- A drone's camera gimbal, about 0.55 kg, hangs from this plate, which itself hangs from soft dampers.
- Datum: the gimbal's vertical axis.
- Twelve silicone dampers button into it. Each has a 5 mm neck with a 2 mm groove and a 10.8 mm ball above. They sit in threes on 13 mm circles about (±50, ±42), at 40, 160 and 280 degrees, mirrored into each quarter.
- A motor of 36 mm diameter passes through the middle; its outer part turns.
- The motor's bracket stands on top, with M3 threads at (±34, ±8), screwed from below.
- Four safety posts of 8 mm pass through at (±32, ±27), with 15 mm flanges 2.5 mm underneath. They must not touch in normal flight, but must catch the plate in a hard landing.
- Hard landing: about 50 N down.
- 100 a year, outdoors.

The dampers' grooves set the thickness at 2 mm. All else is outline and holes, so the plate is laser-cut from 6061-T6, tumbled to take the edge off where silicone sits, and anodised.

A body of 82 x 76 mm carries the bracket. Diagonal arms, 16 mm wide, run to four round lobes of 12.5 mm radius. Each lobe takes three dampers in 5 mm holes and keeps 3.5 mm of metal outside them.

The middle hole is 39 mm, which leaves 1.5 mm round the turning motor. The safety posts pass through 12 mm holes, so the gimbal can sway 2 mm before it touches. The 15 mm flanges cannot pass these holes. In a hard landing the plate comes down on the flanges before the dampers pull out, and the camera stays with the aircraft.

The part in CadQuery (millimetres):

```python
"""Lower damper plate."""

import math
import cadquery as cq

CLEAR = {2: 2.4, 2.2: 2.6, 2.5: 2.9, 3: 3.4, 4: 4.5}  # clearance holes by thread size
DAMPER_PLATE_T = 2
LOBE_X = 50
LOBE_Y = 42
LOBE_R = 12.5
DAMPER_CIRCLE = 13
GIMBAL_MOTOR_D = 36
POST_GRID = (64, 54)
DAMPER_BODY = (82, 76, 10)
DAMPER_ARM_W = 16
DAMPER_NECK = 5
CATCH_HOLE = 12
BRIDGE_SCREWS = (68, 16)
DAMPERS = [(sx * (LOBE_X + DAMPER_CIRCLE / 2 * math.cos(math.radians(a))), sy * (LOBE_Y + DAMPER_CIRCLE / 2 * math.sin(math.radians(a))))
           for sx in (1, -1) for sy in (1, -1) for a in (40, 160, 280)]


def damper_blank():
    """The plate's outline: a body, and four lobes on diagonal arms that take three dampers each."""
    width, height, radius = DAMPER_BODY
    blank = (
        cq.Workplane("XY")
        .rect(width, height)
        .extrude(DAMPER_PLATE_T)
        .edges("|Z")
        .fillet(radius)
    )
    for side in (1, -1):
        arm = (
            cq.Workplane("XY")
            .rect(2 * math.hypot(LOBE_X, LOBE_Y), DAMPER_ARM_W)
            .extrude(DAMPER_PLATE_T)
            .rotate((0, 0, 0), (0, 0, 1), side * math.degrees(math.atan2(LOBE_Y, LOBE_X)))
        )
        blank = blank.union(arm)
    lobes = (
        cq.Workplane("XY")
        .rarray(2 * LOBE_X, 2 * LOBE_Y, 2, 2)
        .circle(LOBE_R)
        .extrude(DAMPER_PLATE_T)
    )
    return blank.union(lobes)


plate = (
    damper_blank()
    .faces(">Z")
    .workplane(origin=(0, 0, 0))
    .hole(2 * (GIMBAL_MOTOR_D / 2 + 1.5))
    .pushPoints(DAMPERS)
    .hole(DAMPER_NECK)
    .rarray(*POST_GRID, 2, 2)  # clear round the safety posts
    .hole(CATCH_HOLE)
    .rarray(*BRIDGE_SCREWS, 2, 2)
    .hole(CLEAR[3])
)

result = plate
```
